Battery and electronics of a pool robot live in a watertight cup under a flat lid. Datum: the cup's axis, floor at z 0, mm.

- Lid: underside z 105, twelve 2.9 screws on radius 75, driven from below; O-ring 131 x 3. A hole of 3.3 midway between the screws at 0 and 30 degrees takes a peg of the cup. A lip 122.8 across reaches down into the cup to z 102.
- Tray: surrounds the cup's foot with a hole 127.8 across at z 13, widening upward 1 degree a side. The cup's base lies flush there.
- Filter ring: bore 130.2, top z 62.8; may rise 0.3 at most. Two lifting tabs, 22 wide, stand on its inner edge at 0 and 180 degrees, up to z 82.
- Inside: steel plates, 112 across and 8 high in all, with a hole of 8 diameter at each of (±26, ±37), under a battery cradle screwed down there; above, a board 112 across. A notch in the plates, 23 wide and turned like the charger, clears its pocket: it runs from 7.5 inward of the charger's centre out to the rim.
- Charger: plugs in from below at (45, 23), turned 34 degrees. Nose 9.5 x 14, key slot in one long side, contacts for two 2.4 pins 7.2 apart.

Water presses from outside with 0.3 bar. 50,000 a year.

The cup is one ABS injection moulding with a 3.5 mm wall. As a clamped disc its base sees 0.75 x 0.03 x (60/3.5)² = 6.6 MPa, which is low for ABS. The side leans 1 degree, like the tray's hole, and comes off the core easily. A sprue in the middle of the base fills it evenly all round.

The flange has a groove 2.3 mm deep, which squeezes the 3 mm O-ring by 23 %. A peg between two screw holes clocks the lid. Twelve ribs under the flange end 0.3 mm above the filter ring and hold it down.

Inside, four 7.2 mm posts locate the plates and take the cradle's screws.

The charging pocket is 10 x 14.5 mm and 7 mm deep, with a key in one long side. The two pins are moulded in. A well round their inner ends takes sealing resin, so a leak along a pin stops there.

The model, in FreeCAD:

```python
"""Housing."""

import FreeCAD as App
import Part
from FreeCAD import Vector
from math import radians, tan

FLOOR = 13
WALL = 3.5
FLANGE = 3
FILTER_Z = 62.5
MESH = 0.3
CAN_R, CAN_DRAFT, CAN_TOP, FLANGE_R = 63.5, 1, 105, 79.5
Z_AXIS = Vector(0, 0, 1)
SOCKET = App.Placement(Vector(45, 23, 0), App.Rotation(Z_AXIS, 34))
SOCKET_SIZE, SOCKET_DEEP, SOCKET_PINS, SOCKET_PIN = (10, 14.5), 7, 7.2, 2.4
SOCKET_ROOF = 24.3
PIN_WELL = 6.2
PIN_WELL_TOP = 30.5
PIN_TOP = 37
GATE_MARK = 5
RING_BORE, RING_CORD, RING_GROOVE = 131, 3, 2.3
LID_CIRCLE = 75
LID_SCREWS = 12
LID_HOLES = [App.Rotation(Z_AXIS, k * 360 / LID_SCREWS).multVec(Vector(LID_CIRCLE, 0, 0)) for k in range(LID_SCREWS)]
LID_KEY = App.Rotation(Z_AXIS, 180 / LID_SCREWS).multVec(Vector(LID_CIRCLE, 0, 0))
BALLAST_THICK = 2
BALLAST_PLATES = 4
BALLAST_HOLE = 8
BALLAST_TOP = FLOOR + WALL + BALLAST_PLATES * BALLAST_THICK
POSTS = [Vector(x, y, 0) for x in (-26, 26) for y in (-37, 37)]
PILOT = 2.4
CLEAR = 3.3


def slope(angle):
    return tan(radians(angle))


def boss(d, z0, z1, draft=0.6):
    """A round boss or core pin, d across at z0, that narrows toward z1 by its draft."""
    high, base, way = abs(z1 - z0), Vector(0, 0, z0), Vector(0, 0, z1 - z0)
    if draft:
        return Part.makeCone(d / 2, d / 2 - high * slope(draft), high, base, way)
    return Part.makeCylinder(d / 2, high, base, way)


def rib(x, y, z0, z1, draft=0.6):
    """A rib or pocket that spans x and y at z0 and narrows toward z1 by its draft."""
    wide, deep, high = max(x) - min(x), max(y) - min(y), abs(z1 - z0)
    lean, up = high * slope(draft), z1 > z0
    wedge = Part.makeWedge(0, 0, 0, lean, lean, wide, high, deep, deep - lean, wide - lean)
    wedge.Placement = App.Placement(Vector(min(x), max(y) if up else min(y), z0),
                                    App.Rotation(Vector(1, 0, 0), 90 if up else -90))
    return wedge


def span(middle, half):
    return middle - half, middle + half


def grown(ends, more):
    return min(ends) - more, max(ends) + more


def can_radius(z):
    return CAN_R + (z - FLOOR) * slope(CAN_DRAFT)


def revolved(profile):
    points = [Vector(x, 0, z) for x, z in profile]
    face = Part.Face(Part.makePolygon(points + points[:1]))
    return face.revolve(Vector(0, 0, 0), Z_AXIS, 360)


def slot(r, z):
    y = SOCKET_PINS / 2
    return Part.Wire([
        Part.LineSegment(Vector(r, -y, z), Vector(r, y, z)).toShape(),
        Part.Arc(Vector(r, y, z), Vector(0, y + r, z), Vector(-r, y, z)).toShape(),
        Part.LineSegment(Vector(-r, y, z), Vector(-r, -y, z)).toShape(),
        Part.Arc(Vector(-r, -y, z), Vector(0, -y - r, z), Vector(r, -y, z)).toShape(),
    ])


def pin_well(wall, top):
    """The well round both charging pins, with so much of its wall."""
    r = PIN_WELL / 2 + wall
    lean = (top - SOCKET_ROOF) * slope(1 if wall else -1)
    return Part.makeLoft([slot(r, SOCKET_ROOF), slot(r - lean, top)], True, True)


def make_housing():
    groove, inside = span((RING_BORE + RING_CORD) / 2, 2), FLOOR + WALL
    housing = revolved([
        (0, FLOOR), (CAN_R, FLOOR), (can_radius(CAN_TOP - 5), CAN_TOP - 5), (groove[1] + 1.5, CAN_TOP - 5), (groove[1] + 2.7, CAN_TOP - FLANGE), (FLANGE_R, CAN_TOP - FLANGE), (FLANGE_R, CAN_TOP),
        (groove[1], CAN_TOP), (groove[1] - 0.05, CAN_TOP - RING_GROOVE), (groove[0] + 0.05, CAN_TOP - RING_GROOVE), (groove[0], CAN_TOP),
        (can_radius(CAN_TOP) - WALL + 0.5, CAN_TOP), (can_radius(CAN_TOP) - WALL, CAN_TOP - 0.5), (can_radius(inside) - WALL, inside), (0, inside)])
    corners = [e for e in housing.Edges
               if isinstance(e.Curve, Part.Circle) and e.Curve.Radius > 50 and e.Curve.Center.z < inside + 1]
    housing = housing.makeFillet(1.2, corners)

    # these ribs hold the filter's inner ring down
    hold = rib((CAN_R, CAN_R + 7.5), span(0, 1.1), CAN_TOP - 4, FILTER_Z + MESH + 0.3)
    turns = [(k + 0.5) * 360 / LID_SCREWS for k in range(LID_SCREWS)]
    housing = housing.fuse([hold.rotated(Vector(0, 0, 0), Z_AXIS, turn) for turn in turns]).removeSplitter()

    housing = housing.cut([boss(CLEAR, CAN_TOP - FLANGE, CAN_TOP, 0).translated(p) for p in LID_HOLES])
    housing = housing.fuse(boss(3, CAN_TOP, CAN_TOP + 2.5).translated(LID_KEY))  # clocks the lid

    housing = housing.fuse([boss(BALLAST_HOLE - 0.8, inside, BALLAST_TOP - 0.3).translated(p) for p in POSTS])
    housing = housing.cut([boss(PILOT, BALLAST_TOP, inside).translated(p) for p in POSTS])

    socket = SOCKET.toMatrix()
    across, along = (span(0, size / 2) for size in SOCKET_SIZE)
    block = rib(grown(across, 1.7), grown(along, 1.7), inside, SOCKET_ROOF)
    well = pin_well(1.5, PIN_WELL_TOP).cut(pin_well(0, PIN_WELL_TOP))
    housing = housing.fuse(block.fuse(well).transformed(socket))
    pocket = rib(across, along, FLOOR, FLOOR + SOCKET_DEEP)
    housing = housing.cut(pocket.transformed(socket)).removeSplitter()
    key = rib((across[0] - 1, across[0] + 2.2), span(0, 0.9), FLOOR + SOCKET_DEEP + 1, FLOOR)  # keys the charger's plug
    housing = housing.fuse(key.transformed(socket))
    pins = [Vector(0, y, 0) for y in span(0, SOCKET_PINS / 2)]
    collar = boss(SOCKET_PIN + 2, FLOOR + SOCKET_DEEP, FLOOR + SOCKET_DEEP - 1, 25)
    housing = housing.fuse([collar.translated(p).transformed(socket) for p in pins])
    charging_pin = make_charging_pin()
    housing = housing.cut([charging_pin.translated(p).transformed(socket) for p in pins])

    # the ring round the gate
    mark = Part.makeCylinder(GATE_MARK / 2 + 0.7, 0.3, Vector(0, 0, FLOOR))
    mark = mark.cut(Part.makeCylinder(GATE_MARK / 2 - 0.3, 0.3, Vector(0, 0, FLOOR)))
    return housing.cut(mark).removeSplitter()


def make_charging_pin():
    return revolved(charging_pin_profile())


def charging_pin_profile():
    r, low, collar, top = SOCKET_PIN / 2, FLOOR + 1, FLOOR + SOCKET_DEEP + 1.3, PIN_TOP
    return [(0, low), (r - 0.4, low), (r, low + 0.5), (r, collar), (r + 0.8, collar + 0.2), (r + 0.8, collar + 1), (r, collar + 1.2), (r, top - 0.3), (r - 0.3, top), (0, top)]


result = make_housing()
Part.show(result)
```
